In a palletizing robot, this crank hands the levelling motion from one link to another. It turns on a stub whose face is the datum: two tapered bearings, 60 × 85 × 17, fill 14 to 68 mm from it, with an 82 mm seal on the face's side. A cap closes the other side, 72 mm from the datum, with six M6 screws on a 104 mm circle. Seen from the side, 0° being level rearward, 35 mm link pins stand at 302 mm and 143.5° and at 375 mm and 26°. Their shoulders lie 12 mm from the datum and their shanks run 40 mm further out. At its outer end each shank is held by a cover, with six M5 screws into the crank on a 60 mm circle. The links work in a plane 7 mm behind the datum. At an overtravel stop the first pin takes 17 kN and the second 30 kN. A harness saddle sits 108 mm forward of the pivot and 164 above it, 51 mm out, on two M5 screws 42 mm apart along a line at 148°. Dusty indoors; 200 a year.

Three bosses at fixed places, shock loads and 200 a year suggest a sand casting in ductile iron, laid flat and bored from both sides.

I join the bosses with a 34 mm plate, its middle 32 mm from the datum, and open a triangular window in it, so that a top bar and two legs carry the forces. The links work 39 mm off the plate's middle, and that bending governs: 30 kN × 39 mm = 1.2 kN m. If the rear leg, about 76 by 34 mm, took all of it, it would see some 80 MPa, well below yield. Pockets 8 mm deep on both sides lighten the top bar and front leg.

The hub is 124 mm across to take the bearing cap's screws outside the 85 mm cups. The pin bosses are 78 mm across and 40 long, to seat the whole shank. Two holes through the plate hold the casting down while it is bored.

The model, in CadQuery:

```python
"""Bell crank. X points rearward and Y up. z = 0 is the plate's middle; the stub's face, the datum, lies at z = 32, and outward from it is -Z."""

import math
import cadquery as cq

STOCK = 3  # machining stock on castings
LEAD = 0.8  # lead-in of a milled seat


def polar(radius, angle):
    return radius * math.cos(math.radians(angle)), radius * math.sin(math.radians(angle))


FRONT_CRANK, REAR_CRANK = polar(302, 143.5), polar(375, 26)
LINK_BORE, LINK_EYE = 35, 78
HUB_OD, HUB_SEAL, HUB_EYE, HUB_PCD = 85, 82, 124, 104
HUB_END, HUB_SHOULDER, HUB_TOP = -40, 15, 30
LUG = 40  # thickness of what carries a link's pin
COVER_PCD, PIVOT_TAP = 60, 16
HARNESS = 30

CRANK_HALF = 17
CRANK_OUTLINE = ((-280, 168, 16), (-244, 216, 16), (0, 170, 900), (326, 198, 16), (360, 140, 16), (8, -56, 40))
CRANK_WINDOW = ((-128, 140, 7), (0, 122, 400), (186, 130, 8), (4, 62, 40))
CRANK_PANELS = (((-204, 150, 5), (-196, 164, 5), (-46, 58, 6), (-70, 32, 6)), ((-190, 194, 5), (0, 158, 200), (268, 180, 5), (268, 160, 5), (0, 136, 200), (-184, 172, 5)))
CRANK_CLAMP, CLAMP_ANGLE = (-108, 164), 58
CRANK_HOLD_DOWN = ((90, 60), (250, 124))
DRAFT = 2


def outline(points, z=0):
    """A polygon of (x, y, corner radius), listed clockwise and drawn anticlockwise."""
    points = points[::-1]
    p = [cq.Vector(x, y) for x, y, _ in points]
    bends = []
    for a, b, c, (_, _, r) in zip(p[-1:] + p, p, p[1:] + p[:1], points):
        u, v = (a - b).normalized(), (c - b).normalized()
        half = u.getAngle(v) / 2
        bends.append((b + u * (r / math.tan(half)),
                      b + (u + v).normalized() * (r * (1 / math.sin(half) - 1)),
                      b + v * (r / math.tan(half))))
    path = cq.Workplane("XY", origin=(0, 0, z)).moveTo(bends[-1][-1].x, bends[-1][-1].y)
    for start, middle, end in bends:
        path = path.lineTo(start.x, start.y).threePointArc(middle, end)
    return path.close()


def spin(points, at=(0, 0)):
    """Revolves a profile of (radius, z) about the vertical axis through at."""
    return (
        cq.Workplane("XZ")
        .polyline(points)
        .close()
        .revolve(360, (0, 0, 0), (0, 1, 0))
        .translate((at[0], at[1], 0))
    )


def recess(points, depth):
    """Drafted pockets in both sides of a plate."""
    pocket = outline(points, -CRANK_HALF - 0.5).extrude(depth + 0.5, taper=12)
    if depth < CRANK_HALF:
        pocket = pocket.faces(">Z").edges().fillet(2.5)
    return pocket.mirror("XY", union=True)


def add_boss(casting, d, z0, z1, at=(0, 0)):
    """A round cast boss, drafted both ways from the parting at z = 0, with its seam filleted."""
    lean = math.tan(math.radians(1))
    r = d / 2 + lean * max(z1, -z0)
    boss = spin([(0, z0), (r + lean * z0, z0), (r, 0), (r - lean * z1, z1), (0, z1)], at)

    def on_seam(edge):
        if edge.geomType() == "LINE" or not 0.01 < abs(edge.positionAt(0.5).z) < CRANK_HALF + 0.1:
            return False
        return all(
            abs(math.hypot(p.x - at[0], p.y - at[1]) - (r - lean * abs(p.z))) < 0.01
            for p in edge.positions([0, 0.5, 1])
        )

    return casting.union(boss).edges().filter(on_seam).fillet(5)


# A plate about z = 0, drafted both ways, with its edges rounded
crank = (
    outline(CRANK_OUTLINE)
    .extrude(CRANK_HALF, taper=DRAFT)
    .faces(">Z")
    .edges()
    .fillet(3)
    .mirror("XY", union=True)
)
for panel in CRANK_PANELS:
    crank = crank.cut(recess(panel, 8))
crank = crank.cut(recess(CRANK_WINDOW, CRANK_HALF))

# Hub and lugs
crank = add_boss(crank, HUB_EYE, HUB_END - STOCK, HUB_TOP + STOCK)
for at in (FRONT_CRANK, REAR_CRANK):
    crank = add_boss(crank, LINK_EYE, -LUG / 2 - STOCK, LUG / 2 + STOCK, at)

# Pads for the harness clamp
pads = (
    cq.Workplane("XY", origin=(0, 0, CRANK_HALF + 2 - 14))
    .sketch()
    .rect(26 + 1, HARNESS + 28 + 1)
    .vertices()
    .fillet(5.5)
    .finalize()
    .extrude(14, taper=math.degrees(math.atan(0.5 / 14)))
    .rotate((0, 0, 0), (0, 0, 1), CLAMP_ANGLE)
    .translate((*CRANK_CLAMP, 0))
    .mirror("XY", union=True)
)
crank = crank.union(pads)

# Milled faces and seats of the hub
face = HUB_EYE / 2 + 2
crank = crank.cut(spin([
    (0, HUB_END - STOCK),
    (face, HUB_END - STOCK),
    (face, HUB_END),
    (HUB_OD / 2 + LEAD, HUB_END),
    (HUB_OD / 2, HUB_END + LEAD),
    (HUB_OD / 2, HUB_SHOULDER),
    (HUB_SEAL / 2, HUB_SHOULDER),
    (HUB_SEAL / 2, HUB_TOP - LEAD),
    (HUB_SEAL / 2 + LEAD, HUB_TOP),
    (face, HUB_TOP),
    (face, HUB_TOP + STOCK),
    (0, HUB_TOP + STOCK),
]))
crank = crank.cut(
    cq.Workplane("XY", origin=(0, 0, HUB_END))
    .polarArray(HUB_PCD / 2, 0, 360, 6)
    .circle(6 / 2)
    .extrude(PIVOT_TAP)
)

# Milled faces, bores and cover threads of the lugs
face = LINK_EYE / 2 + 2
for at in (FRONT_CRANK, REAR_CRANK):
    crank = crank.cut(spin([
        (0, -LUG / 2 - STOCK),
        (face, -LUG / 2 - STOCK),
        (face, -LUG / 2),
        (LINK_BORE / 2, -LUG / 2),
        (LINK_BORE / 2, LUG / 2 - LEAD),
        (LINK_BORE / 2 + LEAD, LUG / 2),
        (face, LUG / 2),
        (face, LUG / 2 + STOCK),
        (0, LUG / 2 + STOCK),
    ], at))
    crank = crank.cut(
        cq.Workplane("XY", origin=(*at, -LUG / 2))
        .polarArray(COVER_PCD / 2, 90, 360, 6)
        .circle(5 / 2)
        .extrude(PIVOT_TAP)
    )

# Through holes for the clamp's screws and for holding down
crank = crank.cut(
    cq.Workplane("XY", origin=(*CRANK_CLAMP, -CRANK_HALF - 3))
    .polarArray(HARNESS / 2 + 6, CLAMP_ANGLE + 90, 360, 2)
    .circle(5 / 2)
    .extrude(2 * CRANK_HALF + 6)
)
crank = crank.cut(
    cq.Workplane("XY", origin=(0, 0, -CRANK_HALF - 1))
    .pushPoints(CRANK_HOLD_DOWN)
    .circle(8 / 2)
    .extrude(2 * CRANK_HALF + 2)
)

result = crank
```
